The far end of a linear axis needs a stop for a runaway carriage that brings 14.6 J while the drive still pushes with 2,150 N. The stop stands in a housing's pocket and is met by a steel plate 56 mm wide, which covers z 8.5 to 36 above the machine bed. At the end of normal travel, plate and pocket floor are 36 mm apart; the next 10 mm must stay free, and 19 mm on, with the two still 17 mm apart, the carriage meets the housing, metal on metal. The pocket is 58 mm wide, from the base's floor at z 7 up to z 38, and a 16 mm screw turns at z 36. Two 6 mm holes, 5.5 mm deep, lie 12 mm apart at z 17. The housing is screwed down at z 11.5, so a high push would tip it. Expect grease; 1,500 a year.

The housing is held at its foot, so the push should come in low. I put all the rubber under the screw: a squat saddle, 46 mm wide, from z 11 to 34, hollowed to an 11 mm radius round the screw. Its middle is about 11 mm above the housing's seat. A ring centred on the screw would push 24.5 mm above it.

The free 10 mm leaves 26 mm of length. In solid polyurethane of 95 Shore A I expect up to 6.4 mm of squeeze and 10.2 kN, to be tested. Over roughly 900 mm² that is 11 N/mm². The saddle has 6 mm free on each side, 4 mm below and 3 mm to the screw, so it can bulge without touching.

It is moulded with two barbed stems, 5 mm long, that press into the blind holes. All its long edges are rounded to 3 mm.

CAD program (build123d, mm):

```python
"""Far bumper. A squat saddle, which stays below the screw's axis."""

from build123d import *

axis_z = 36
bumper_z, bumper_corner, bumper_r = 11, 3, 0.5  # its lower side
far_width, far_top, far_length, far_way = 46, 34, 26, 22  # low, so that it hardly pries at the support housing
stems = [(side * 6, 17) for side in (1, -1)]
stem_d = 6
stem_fit = 0.1
stem_tip_d = 5.2
stem_length = 5
barb_fit, barb_land, barb_zs = 0.7, 0.3, (-3.2, -1.2)  # two rings that hold each stem in its hole


def stemmed_pad(section, length):
    """A pad on two barbed stems. It stands on z = 0, with y up from the underside of the base."""
    stem_r, barb_r = (stem_d + stem_fit) / 2, (stem_d + barb_fit) / 2
    barbs = [corner for z in barb_zs for corner in ((barb_r, z - barb_land), (barb_r, z), (stem_r, z))]
    with BuildPart() as stem:
        with BuildSketch(Plane.XZ):
            Polygon((0, -stem_length), (stem_tip_d / 2, -stem_length), *barbs, (stem_r, 0), (0, 0), align=None)
        revolve(axis=Axis.Z)
    with BuildPart() as pad:
        extrude(section, amount=length)
        fillet(pad.edges().group_by(Axis.Z)[-1], bumper_r)
        with Locations(*stems):
            add(stem.part)
    return pad.part


with BuildSketch() as section:
    with Locations((0, bumper_z)):
        Rectangle(far_width, far_top - bumper_z, align=(Align.CENTER, Align.MIN))
    with Locations((0, axis_z)):
        Circle(far_way / 2, mode=Mode.SUBTRACT)
    fillet(section.vertices(), bumper_corner)

result = stemmed_pad(section.sketch, far_length)
```
